The operator of a dosing machine needs a spare needle at hand. Please design the rest it lies on.

It stands on an aluminium base plate with two M4 clearance holes, 18 mm apart from left to right; screws come from below. Measured from their midpoint, a vacuum unit begins 22 mm to the left and an end plate 19 mm to the right. The needle's hub is up to 7 mm across. It should lie from front to rear, within 10 mm of the height at which the operator works, 52 mm above the base, and must not roll off when the machine moves. Fingers may push the top sideways with 20 N. It gets wiped with alcohol.

One per machine, 12 a year.

A solid block does this with the fewest features. In 6061-T6, milled and anodised, it bears alcohol and needs no assembly.

The needle lies in a straight gap across the top, open at front and rear. It is 8 mm wide, so a 7 mm hub drops in with 0.5 mm on each side, and 10 mm deep, so the hub sits below the rim and can't roll out. With the block 58 mm high, the gap's floor is 48 mm above the base, 4 mm under the working height.

The footprint is 32 x 30 mm. That leaves 6 mm to the vacuum unit and 3 mm to the end plate. A 20 N push at the top gives 1.2 N·m; over the 15 mm from the screws to the block's edge that is under 80 N on two M4 screws. Their threads are 8 mm deep, from below.

The part in build123d (millimetres):

```python
"""Gauge block."""

from build123d import *

X = Vector(1, 0, 0)
Z = Vector(0, 0, 1)
SIDES = (-1, 1)


def both(half, middle=0):
    return (middle - half, middle + half)


PITCH = {2.5: 0.45, 3: 0.5, 4: 0.7, 5: 0.8, 6: 1.0, 8: 1.25}
GAUGE = (32, 30, 58)
GAUGE_PITCH = 18
GAUGE_GAP = (8, 10)


def spot(point, way, along=None):
    return Location(Plane(origin=point, x_dir=along, z_dir=way))


def block(xs, ys, zs, mode=Mode.ADD):
    with Locations((sum(xs) / 2, sum(ys) / 2, sum(zs) / 2)):
        Box(abs(xs[1] - xs[0]), abs(ys[1] - ys[0]), abs(zs[1] - zs[0]), mode=mode)


def case(size):
    Box(*size, align=(Align.CENTER, Align.CENTER, Align.MIN))


def drill(points, way, d, depth):
    """Holes in a face that looks along way."""
    with Locations(*[spot(p, way) for p in points]):
        Cylinder(d / 2, depth, align=(Align.CENTER, Align.CENTER, Align.MAX), mode=Mode.SUBTRACT)


def tap(points, way, m, depth):
    """A blind thread, drilled three pitches deeper."""
    drill(points, way, m, depth)
    drill(points, way, m - PITCH[m], depth + 3 * PITCH[m])


def pair(at, pitch, way):
    return [tuple(Vector(*at) + way * side * pitch / 2) for side in SIDES]


with BuildPart() as part:
    case(GAUGE)
    block(both(GAUGE_GAP[0] / 2), both(GAUGE[1]), (GAUGE[2] - GAUGE_GAP[1], GAUGE[2]), Mode.SUBTRACT)  # gap in which a spare needle lies
    tap(pair((0, 0), GAUGE_PITCH, X), -Z, 4, 8)

result = part.part
```
